The hub joins a motor's cup-shaped winding to its shaft and holds the commutator. Measure rearward from the front shoulder of the shaft's neck.

- Neck: 2.5 mm across, 0 to 8 mm, knurled, between shoulders of 3.85 mm.
- Fixed magnet: ends 0.5 mm ahead of the datum.
- Winding: 13.7 mm inside, 15.1 mm outside, ends at 3 mm. It must run true within 0.03 mm.
- Housing round the hub: 16 mm bore.
- Fixed legs of the rear shield, round the commutator: start at 4.2 mm, 12 mm bore.
- Seven copper segments, 0.4 mm thick: track 5 mm across; radial limbs at 1.1 to 1.5 mm; solder tangs 4.8 to 5.2 mm from the axis, ending at 3.8 mm.
- Wire ends, 0.1 mm, run from the winding's end in to the tangs and are soldered there.
- Brushes run at 4.4 to 6.2 mm and are pushed on from the rear, over the shaft.
- 5 mN m; 5,000 rpm.
- 5,000 a year.

Seven live segments must be insulated, held and centred at once, so the hub is moulded round them and the shaft. Glass-filled PPS stands the heat when the tangs are soldered.

A moulded surface would not hold the winding true enough. The seat, its shoulder and the track are therefore turned afterwards from the shaft. The seat is 13.68 mm across and 3 mm long, and the winding is bonded on it against a 0.8 mm flange.

The body is a dish. A 2 mm floor buries the segments' radial limbs, and the rim starts at 11.4 mm bore with 3° of draft, leaving the tangs free for soldering. Seven ways, 0.8 mm wide, let the wire ends in through the flange.

Slots 0.25 mm deep separate the segments at the track. Over the last millimetre the hub tapers from 5 to 3.85 mm, which lifts the brushes on to the track.

CAD program (build123d, mm):

```python
"""Hub. Moulded round the shaft's neck and the segments; seat, shoulder and track are then turned.
The ramp at its end lifts the brushes on to the track.
z = 0 at the front shoulder of the shaft's neck, and z points to the rear. A size named ..._AT, ..._END or ..._FROM
is a station: millimetres behind the motor's front face. The neck's front shoulder is at station 29."""

import math
from build123d import *

BODY_D = 20  # ample length for the boxes that cut
LEAD_IN = 0.3
MAGNET_D = 13.4
MAGNET_L = 23
MAGNET_AT = 5.5
MAGNET_END = MAGNET_AT + MAGNET_L
AIR_GAP, CUP_WALL, CUP_L = 0.15, 0.7, 26.5
CUP_BORE = MAGNET_D + 2 * AIR_GAP
CUP_D = CUP_BORE + 2 * CUP_WALL
CUP_END = MAGNET_AT + CUP_L
STEM_BORE = 4
SHAFT_BODY_D = STEM_BORE - AIR_GAP  # the shaft's shoulders at both ends of the neck
NECK_D = 2.5
NECK_END = 37
COILS = 7
COIL_RESIN = 0.02  # play of the seat in the winding, on the diameter, for the bond
HUB_AT, HUB_T, HUB_RIM_BORE, HUB_FLANGE_T, HUB_ROUND, HUB_DRAFT = MAGNET_END + 0.5, 2, 11.4, 0.8, 0.4, 3
HUB_SEAT_D, HUB_SEAT_L = CUP_BORE - COIL_RESIN, CUP_END - HUB_AT
HUB_L = HUB_SEAT_L + HUB_FLANGE_T
WIRE_WAY = 0.8
COMMUTATOR_D, SEGMENT_T, SEGMENT_GAP, SEGMENT_BEND_R = 5, 0.4, 0.4, 0.35
SKIM, SKIM_FROM, UNDERCUT = 0.04, 33, 0.25  # turned off the track from that station on, and the depth of its slots
RISER_AT, RISER_W, TRACK_END, CLAW, RAMP_AT = 30.1, 1.2, 35.5, 0.55, 36
TANG_R = 4.8
FORK_W = 0.4
FORK_DEPTH = 0.5
UP = (Align.CENTER, Align.CENTER, Align.MIN)
DOWN = (Align.CENTER, Align.CENTER, Align.MAX)


def half_section(*corners):
    """The sketch of a turned piece, from corners (diameter, z) or (diameter, z, chamfer)."""
    with BuildSketch(Plane.XZ) as sketch:
        with BuildLine():
            Polyline([(c[0] / 2, c[1]) for c in corners], close=True)
        make_face()
        for d, z, size in (c for c in corners if len(c) == 3):
            chamfer(sketch.vertices().sort_by_distance((d / 2, z, 0))[0], size)
    return sketch.sketch


def segment_section(claw, tang):
    """The edge view of a segment as formed: claw, blade, riser, and the tang up to this height. z = 0 at the hub's front face."""
    half = SEGMENT_T / 2
    blade, riser, end, outer = COMMUTATOR_D / 2 + SKIM - half, RISER_AT + half - HUB_AT, TRACK_END - HUB_AT, TANG_R + half
    with BuildSketch(Plane.XZ) as sketch:
        with BuildLine():
            FilletPolyline((blade - claw, end + claw), (blade, end), (blade, riser), (outer, riser), (outer, tang), radius=SEGMENT_BEND_R + half)
        trace(line_width=SEGMENT_T)
    return sketch.sketch


def commutator_segment(track):
    """A segment whose blade is turned to this diameter. z = 0 at the hub's front face."""
    root, margin = RISER_AT + SEGMENT_T + SEGMENT_BEND_R - HUB_AT, TANG_R - COMMUTATOR_D / 2
    with BuildPart() as part:
        revolve(Rot(0, 0, -180 / COILS) * segment_section(CLAW, HUB_L), Axis.Z, 360 / COILS)
        with PolarLocations(0, COILS, 180 / COILS):
            Box(BODY_D, SEGMENT_GAP, BODY_D, align=(Align.MIN, Align.CENTER, Align.MIN), mode=Mode.SUBTRACT)
        with GridLocations(0, RISER_W + TANG_R, 1, 2):
            Box(BODY_D, TANG_R, root, align=UP, mode=Mode.SUBTRACT)
            with Locations((TANG_R, 0)):
                Box(margin, TANG_R, HUB_L, align=UP, mode=Mode.SUBTRACT)
        with Locations((TANG_R, 0, HUB_L)):
            Box(margin, FORK_W, FORK_DEPTH, align=DOWN, mode=Mode.SUBTRACT)
        with BuildSketch(Plane.XY.offset(SKIM_FROM - HUB_AT)):
            Circle(track / 2 + 2 * SKIM)
            Circle(track / 2, mode=Mode.SUBTRACT)
        extrude(amount=NECK_END - SKIM_FROM, mode=Mode.SUBTRACT)
    return part.part


seat = HUB_SEAT_D
shoulder = HUB_SEAT_L
track = COMMUTATOR_D

ramp, length = RAMP_AT - HUB_AT, NECK_END - HUB_AT
mouth = HUB_RIM_BORE + 2 * (HUB_L - HUB_T) * math.tan(math.radians(HUB_DRAFT))
with BuildPart() as part:
    revolve(half_section(
        (NECK_D, 0), (seat, 0, LEAD_IN), (seat, shoulder), (CUP_D, shoulder), (CUP_D, HUB_L), (mouth, HUB_L), (HUB_RIM_BORE, HUB_T),
        (track, HUB_T), (track, ramp), (SHAFT_BODY_D, length), (NECK_D, length)), Axis.Z)
    fillet(part.edges().filter_by(GeomType.CIRCLE).filter_by_position(Axis.Z, HUB_T, HUB_T).sort_by(SortBy.RADIUS)[-1], HUB_ROUND)
    # Ways for the coil ends, and the slots between the segments.
    with Locations((0, 0, HUB_SEAT_L)), PolarLocations(CUP_D / 2, COILS):
        Box(CUP_D - 2 * TANG_R, WIRE_WAY, HUB_L, align=UP, mode=Mode.SUBTRACT)
    with Locations((0, 0, HUB_T)), PolarLocations(COMMUTATOR_D / 2, COILS, 180 / COILS):
        Box(2 * UNDERCUT, SEGMENT_GAP, length, align=UP, mode=Mode.SUBTRACT)
    with PolarLocations(0, COILS):
        add(commutator_segment(track), mode=Mode.SUBTRACT)

result = part.part
```
